A gear on a long shaft runs in a robot joint's grease chamber. Between gear and motor a tubular housing must carry the shaft's outer bearing and keep the grease out. Stations are from the motor's flange face.

- Adapter plate: bore 68, seat for this piece at +11.5, clearance holes for six M4 screws from behind, 39 mm from the axis.
- Robot: face at +13 with an 86 H7 bore that centres the unit. The whole nose goes in through it.
- Bearing 6007 (62 x 14) from +84 to +98, already on the shaft when the nose slides over it from the front. It must float lengthwise.
- Shaft: a collar of 41 mm from +98 to +101, then 35 mm.
- Shaft seal 35 x 52 x 7, fitted from the front. The gear begins at +121.
- Up to 1.4 kN across the axis at the bearing.
- Warm grease; 3,000 a year.

The bearing seat must stay tight when warm. Iron expands nearly as steel does, so the nose is sand-cast iron round a core, then turned all over.

The tube is 75 mm outside and 63 inside. At its root the bearing's force gives 1400·68·37.5/780,000 = 4.6 MPa and bends it by about 0.002 mm, so stiffness is ample. The 63 mm bore lets the 62 mm bearing pass freely until its seat at +80. The seat's shoulder stands 0.5 mm beyond the bearing, which leaves it room to float.

A wall with a 44 mm hole stands 1 mm ahead of the shaft's collar and backs the seal, whose seat opens to the front at +115, 6 mm short of the gear.

The collar is 86 h7 only as far as +17.5, then 85.4, so it finds the robot's bore easily. Spigot, collar and bearing seat are cut in one chucking. The six M4 threads are blind, 7.5 mm deep, so grease can't follow them. It could still pass the collar and creep along the seat at +11.5 to the screw holes, so nose and plate are joined there with anaerobic flange sealant.

The part in CadQuery (millimetres):

```python
"""Nose."""

import math
import cadquery as cq

PITCH = {3: 0.5, 4: 0.7, 5: 0.8, 6: 1.0, 10: 1.5}  # ISO metric coarse
CLOSE_PLAY = 0.02  # the seats that centre nose and gear
LEAD_IN = 0.5  # chamfer on seats and spigots
SHOULDER_D = 57
PLATE_T = 13
PLATE_BORE = 68  # the nose is a piece of its own, so that the groove round its root can be turned
ROOT_GROOVE_DEPTH = 1.5
LOCATING_D, LOCATING_END_Z, COLLAR_LEAD_D, COLLAR_END_Z = 86, 18, 85.4, 23
NOSE_D, NOSE_ROOT_R, NOSE_STEP_Z, NOSE_TIP_D, NOSE_END_Z = 75, 4, 76, 73, 115
NOSE_Z = 8
NOSE_SCREW_R = 39
NOSE_SCREW_COUNT = 6
NOSE_THREAD = 7.5
NOSE_BEARING, NOSE_BEARING_Z, NOSE_FLOAT = (35, 62, 14), 84, 0.5
NOSE_BORE, SEAT_RUN_IN = 63, 4  # the bearing passes freely up to its seat
NOSE_SEAL, NOSE_SEAL_Z, SEAL_WALL_Z, SEAL_WALL_BORE = (35, 52, 7), 107, 102, 44

chamfer, fillet = cq.Sketch.chamfer, cq.Sketch.fillet


def polar(radius, angle):
    return radius * math.cos(math.radians(angle)), radius * math.sin(math.radians(angle))


def ring_of(radius, angles):
    return [polar(radius, angle) for angle in angles]


def rearward(z):
    """A sketch plane that looks toward the motor, along -Z; its y points to -Y."""
    return cq.Plane(origin=(0, 0, z), xDir=(1, 0, 0), normal=(0, 0, -1))


def half_section(corners):
    """Half of a turned shape, from corners (diameter, z) or (diameter, z, chamfer or fillet, size)."""
    points = [(corner[0] / 2, corner[1]) for corner in corners]
    section = cq.Sketch().polygon(points + points[:1])
    for d, z, *edge in corners:
        if edge:
            corner = section.reset().vertices(cq.selectors.NearestToPointSelector((d / 2, z, 0)))
            section = edge[0](corner, edge[1])
    return section.reset()


def turned(corners):
    return cq.Workplane("XZ").placeSketch(half_section(corners)).revolve(360, (0, 0, 0), (0, 1, 0))


def drill_depth(m, thread):
    return thread + 2 * PITCH[m]


def tapped(m, thread):
    """A blind tapped hole, from z = 0 down, with its tap drill's point."""
    core, depth = m - PITCH[m], drill_depth(m, thread)
    return turned([(0, 0), (m, 0), (m, -thread), (core, -thread), (core, -depth), (0, -depth - core / 2 * math.tan(math.radians(20)))])


NOSE_SEAT_Z = PLATE_T - ROOT_GROOVE_DEPTH
NOSE_SCREWS = ring_of(NOSE_SCREW_R, range(0, 360, 360 // NOSE_SCREW_COUNT))
NOSE_COLLAR_Z = NOSE_BEARING_Z + NOSE_BEARING[2]
NOSE_SPIGOT = [(PLATE_BORE - CLOSE_PLAY, NOSE_Z, chamfer, LEAD_IN), (PLATE_BORE - CLOSE_PLAY, NOSE_SEAT_Z), (LOCATING_D, NOSE_SEAT_Z, chamfer, 0.3), (LOCATING_D, LOCATING_END_Z - 0.5), (COLLAR_LEAD_D, LOCATING_END_Z)]
NOSE_OUTSIDE = [(COLLAR_LEAD_D, COLLAR_END_Z, chamfer, 0.8), (NOSE_D, COLLAR_END_Z, fillet, NOSE_ROOT_R), (NOSE_D, NOSE_STEP_Z - 0.7), (NOSE_TIP_D, NOSE_STEP_Z + 0.7), (NOSE_TIP_D, NOSE_END_Z, chamfer, LEAD_IN)]
NOSE_SEAL_SEAT = [(NOSE_SEAL[1], NOSE_END_Z, chamfer, 0.8), (NOSE_SEAL[1], NOSE_SEAL_Z), (SEAL_WALL_BORE, NOSE_SEAL_Z, chamfer, LEAD_IN)]
NOSE_INSIDE = [(SEAL_WALL_BORE, SEAL_WALL_Z, chamfer, LEAD_IN), (SHOULDER_D, SEAL_WALL_Z), (SHOULDER_D, NOSE_COLLAR_Z + NOSE_FLOAT, chamfer, 0.3), (NOSE_BEARING[1], NOSE_COLLAR_Z + NOSE_FLOAT),
               (NOSE_BEARING[1], NOSE_BEARING_Z - SEAT_RUN_IN), (NOSE_BORE, NOSE_BEARING_Z - SEAT_RUN_IN - 2), (NOSE_BORE, NOSE_Z, chamfer, LEAD_IN)]

nose = turned(NOSE_SPIGOT + NOSE_OUTSIDE + NOSE_SEAL_SEAT + NOSE_INSIDE)
screw_hole = tapped(4, NOSE_THREAD).val()
screw_holes = cq.Workplane(rearward(NOSE_SEAT_Z)).pushPoints(NOSE_SCREWS).eachpoint(lambda loc: screw_hole.moved(loc), True)

result = nose.cut(screw_holes)
```
